A coil spring keeps a mower's blade belt tight, and its fixed end hooks onto this piece, which stands on the steel deck. The hook's seat lies 38 mm above the deck's top face, and the spring pulls level, straight away from the piece, with 280 N. That rises to 330 N while a belt is being changed. The spring is wound from 3.5 mm wire, is 32 mm in outside diameter, and has upright hooks as wide as its coils. The place is covered, but clippings and water get in. Yearly need: 200.

The pull acts 38 mm above the deck, so the foot must resist 330 N × 38 mm = 12.5 N m. A folded angle does this with one blank: a level tongue for the hook and a leg standing on the deck behind it. At 30 mm wide and 6 mm thick, the leg has a section modulus of 180 mm³ and sees 70 MPa.

The tongue narrows from 30 to 23 mm toward its rounded nose. The 6 mm eye passes the 3.5 mm wire freely, and 8.5 mm of steel remains in front of it. That fits inside the hook's 25 mm loop.

The leg sits on the side away from the spring, which leaves the hook free to be slipped on. S235 is laser-cut, folded at 6 mm inside radius and welded along the leg's lower edge.

The part in build123d (millimetres):

```python
"""Spring lug. An angle that stands on the deck. The middle of its eye is the origin, 38 above the deck's top face, and the spring pulls toward +x."""

from build123d import *

PLATE = 6  # thickness of the sheet
DECK_Z = 215
JOCKEY_ARM_Z = 250
SPRING_EYE = 6
Z = Vector(0, 0, 1)
UP = (Align.CENTER, Align.CENTER, Align.MIN)


def outline(corners, plane=Plane.XY):
    """A polygon through corners (u, v) or (u, v, radius)."""
    with BuildSketch() as shape:
        Polygon(*[c[:2] for c in corners], align=None)
        for u, v, r in (c for c in corners if len(c) == 3):
            fillet(shape.vertices().sort_by_distance((u, v, 0))[0], r)
    return plane * shape.sketch


def plate(plane, corners, thick, mode=Mode.ADD):
    extrude(outline(corners, plane), thick, dir=plane.z_dir, mode=mode)


def holes(plane, points, d, deep=PLATE):
    """Holes that run from the plane along its normal."""
    with Locations(*[plane.location * Pos(*p) for p in points]):
        Cylinder(d / 2, deep, align=UP, mode=Mode.SUBTRACT)


def fold(start, end, inside, thick, r, angle=90):
    """Bends a sheet along an edge of its inner face, toward inside. Gives the flange's inner plane: x along the edge, y away from the bend."""
    start, end, inside = Vector(start), Vector(end), Vector(inside)
    along = (end - start).normalized()
    axis = Axis(start + inside * r, -along)
    revolve(Face(Wire.make_polygon([start, end, end - inside * thick, start - inside * thick])), axis, angle)
    out = -inside.rotate(Axis((0, 0, 0), -along), angle)
    return Plane(start + (inside + out) * r, x_dir=along, z_dir=out)


def tab(plane, wide, long, thick, r=3):
    plate(plane, [(0, 0), (wide, 0), (wide, long, r), (0, long, r)], thick)


SPRING_Z, HOOK_R = JOCKEY_ARM_Z + PLATE / 2, 11.5  # of the eyes that the spring's hooks pass round

half, back, nose, under = 15, -18, HOOK_R, -PLATE / 2
with BuildPart() as lug:
    plate(Plane.XY.offset(under), [(back, -half), (0, -nose), (nose, -nose, 10), (nose, nose, 10), (0, nose), (back, half)], PLATE)
    holes(Plane.XY.offset(under), [(0, 0)], SPRING_EYE)
    tab(fold((back, -half, under), (back, half, under), -Z, PLATE, PLATE), 2 * half, SPRING_Z + under - PLATE - DECK_Z, PLATE, 1)

result = lug.part
```
